Twelve a year are needed of the block that hangs a cutting head's fork from its upright rotary drive. The drive's output face points down. It has a pilot of 24.96, 4 long, four M5 threads 10 deep on a 45 mm circle, and one 3 mm dowel on that circle, midway between two threads. Hoses and a cable come down through the middle in an 18 mm bore and must pass.

The fork's two cheeks are 110 wide there, with inner faces 130 apart. Each is held by two M6 screws 70 apart and located by two 6 mm dowels 96 apart, all 14 below the output face. The drive gives 44 N m, 110 at peak. The tool tip, 560 below, must hardly move under side forces. Spray reaches the block.

Stiffness rules here, since any bending is magnified over 560 mm down to the tip. I mill the block from 6061, 130 x 110 to match the cheeks, and make it 28 thick. 15 would hold the side threads, but 28 is 6.5 times as stiff in bending. It also puts those threads and dowels at mid-depth.

A 25 bore goes right through. It centres on the drive's pilot and lets the hoses out below. Four M5 clearance holes run the full depth, so the screws clamp the whole block.

At peak, 110 N m on a 22.5 radius is 4.9 kN. Four M5 screws at about 5 kN each hold some 3 kN by friction. The 3 mm dowel has to take the rest, roughly 270 MPa in shear, so this joint is the one to watch after a collision. A soft steel dowel yields in shear near 200 MPa, so I ask the drive's designer to fit a hardened one, ISO 8734, 3 x 16. It bears more than twice the 270 MPa, and the block's 3 mm hole takes it. The dowel holes for the cheeks are drilled and reamed in a jig, because they set where the two axes meet.

CAD program (build123d, mm):

```python
"""Yoke."""

import math
from build123d import *

X = Vector(1, 0, 0)
Z = Vector(0, 0, 1)


def both(v):
    return (-v, v)


def grid(xs, ys, zs):
    xs, ys, zs = (v if isinstance(v, tuple) else (v,) for v in (xs, ys, zs))
    return [Vector(x, y, z) for x in xs for y in ys for z in zs]


def circle(count, d, z, start=0):
    return [Vector(d / 2, 0, z).rotate(Axis.Z, start + i * 360 / count) for i in range(count)]


PITCH = {3: 0.5, 4: 0.7, 5: 0.8, 6: 1, 8: 1.25, 10: 1.5, 12: 1.75, 24: 3}
CLEAR = {3: 3.4, 4: 4.5, 5: 5.5, 6: 6.6, 8: 9, 10: 11, 12: 13.5}
SINK = {4: 7.5, 5: 9.5, 6: 11, 8: 14.5, 10: 17.5}
FORK_HALF = 65
YOKE_HALF = 55
YOKE_THICK = 28
YOKE_SCREWS = both(35)
YOKE_DOWELS = both(48)
ARM_SCREWS = circle(4, 45, 0, 45)
HUB_DOWEL = circle(1, 45, 0)  # the drive's dowel, hardened: ISO 8734 3x16


def facing(point, out):
    return Location(Plane(origin=point, z_dir=out))


def block(xs, ys, zs, mode=Mode.ADD):
    with Locations((sum(xs) / 2, sum(ys) / 2, sum(zs) / 2)):
        Box(*(abs(b - a) for a, b in (xs, ys, zs)), mode=mode)


def rod(points, out, d, length, mode=Mode.ADD):
    """Cylinders that stand on the points."""
    with Locations(*[facing(p, out) for p in (points if isinstance(points, list) else [points])]):
        Cylinder(d / 2, length, align=(Align.CENTER, Align.CENTER, Align.MIN), mode=mode)


def bore(points, out, d, depth):
    rod(points, -out, d, depth, Mode.SUBTRACT)


def clearance(points, out, m, depth, sunk=False):
    bore(points, out, CLEAR[m], depth)
    if sunk:
        bore(points, out, SINK[m], m + 0.5)


def drilled(points, out, d, depth):
    """A blind hole with the drill's point."""
    bore(points, out, d, depth)
    with Locations(*[facing(p - out * depth, -out) for p in points]):
        Cone(d / 2, 0, d / 2 / math.tan(math.radians(59)), align=(Align.CENTER, Align.CENTER, Align.MIN), mode=Mode.SUBTRACT)


def tapped(points, out, m, depth):
    """A blind thread, drilled three pitches deeper."""
    bore(points, out, m, depth)
    drilled(points, out, round(m - PITCH[m], 2), depth + 3 * PITCH[m])


def moved(place, points):
    return [(place * Pos(p)).position for p in points]


def arm_foot(place, thick):
    """Holes for the pilot, screws and dowel of the drive's output."""
    out = (place * Pos(Z)).position - place.position
    bore(place.position, out, 25, thick)
    clearance(moved(place, ARM_SCREWS), out, 5, thick)
    bore(moved(place, HUB_DOWEL), out, 3, thick)


with BuildPart() as p:
    block(both(FORK_HALF), both(YOKE_HALF), (-YOKE_THICK, 0))
    arm_foot(Rot(0, 0, 180), YOKE_THICK)
    for s in both(1):
        tapped(grid(s * FORK_HALF, YOKE_SCREWS, -YOKE_THICK / 2), X * s, 6, 12)
        drilled(grid(s * FORK_HALF, YOKE_DOWELS, -YOKE_THICK / 2), X * s, 6, 12)

result = p.part
```
